- Two of these hold down a robot's battery, which must come out for service: 6,000 a year.
- Datum: the chassis' top face, below the middle of the strap. The two straps lie 60 mm to either side of the pack's middle, along its length.
- Pack: 1.6 kg, 80 mm wide. Each strap crosses it in a groove 20.6 mm wide, whose floor stands 52 mm above the chassis once the foam pads below are pressed from 3 to 2 mm.
- Chassis: M4 threads 54 mm to each side.
- Room above: deck ribs at 58 mm.
- Loads: braking at 3 m/s², and 10 g when the robot is set down hard.

The strap has to pull the pack down by a set amount, so its height is fixed by bending rather than by tightening. Its underside is 52 mm above the chassis: screwed home, it presses the pads to 2 mm and keeps the pack from rattling.

Aluminium sheet 1.5 mm thick is light and bends to a tight radius. At 10 g the pack pulls with 157 N, 39 N at each foot. The screw sits about 13 mm out from the leg, which puts 90 MPa in the foot beside the hole, about half the yield.

The strap is 20 mm wide to drop into the groove, which then stops the pack from sliding lengthways. Between the legs it measures 81 mm, 0.5 mm clear of the pack on each side. The holes are 5 mm, to take up bending tolerances.

The part in FreeCAD (millimetres):

```python
"""Battery strap. Draws the pack down on its foam pads"""

import FreeCAD as App
import Part
from FreeCAD import Vector

SHEET_CORNER = 4
BATTERY = (80, 200, 52)
STRAP_W = 20
STRAP_T = 1.5
STRAP_FOOT = 19
STRAP_BOLTS = 108
STRAP_HOLE = 5
PAD_T = 2
STRAP_H = PAD_T + BATTERY[2] - 2


def bent_section(points, t):
    """Sheet of thickness t along a middle line, bent to an inside radius of t."""
    across = Vector(0, 1, 0)
    edges = []
    # Out along one face of the sheet and back along the other
    for line in (points, points[::-1]):
        first = (line[1] - line[0]).normalize().cross(across)
        last = (line[-1] - line[-2]).normalize().cross(across)
        start = line[0] + first * (t / 2)
        for before, corner, after in zip(line, line[1:], line[2:]):
            a = (corner - before).normalize()
            b = (after - corner).normalize()
            # Square bends, both faces of the sheet about the same centre
            centre = corner + (b - a) * (1.5 * t)
            radius = 1.5 * t - t / 2 * b.dot(a.cross(across))
            bend = [centre - b * radius, centre + (a - b).normalize() * radius, centre + a * radius]
            edges.append(Part.LineSegment(start, bend[0]).toShape())
            edges.append(Part.Arc(*bend).toShape())
            start = bend[2]
        end = line[-1] + last * (t / 2)
        edges.append(Part.LineSegment(start, end).toShape())
        edges.append(Part.LineSegment(end, line[-1] - last * (t / 2)).toShape())
    return Part.Face(Part.Wire(edges))


def strap_line():
    side, top, foot = BATTERY[0] / 2 + 0.5 + STRAP_T / 2, STRAP_H + STRAP_T / 2, STRAP_T / 2
    line = [(-side - STRAP_FOOT, foot), (-side, foot), (-side, top), (side, top), (side, foot), (side + STRAP_FOOT, foot)]
    return [Vector(x, -STRAP_W / 2, z) for x, z in line]


strap = bent_section(strap_line(), STRAP_T).extrude(Vector(0, STRAP_W, 0))

# Upright edges at the tips of the feet
ends = [
    e for e in strap.Edges
    if abs(e.CenterOfMass.x) > STRAP_BOLTS / 2 and abs(e.Length - STRAP_T) < 0.01
]
strap = strap.makeFillet(SHEET_CORNER, ends)

for x in (-STRAP_BOLTS / 2, STRAP_BOLTS / 2):
    strap = strap.cut(Part.makeCylinder(STRAP_HOLE / 2, STRAP_T + 2, Vector(x, 0, -1)))

result = strap
Part.show(result)
```
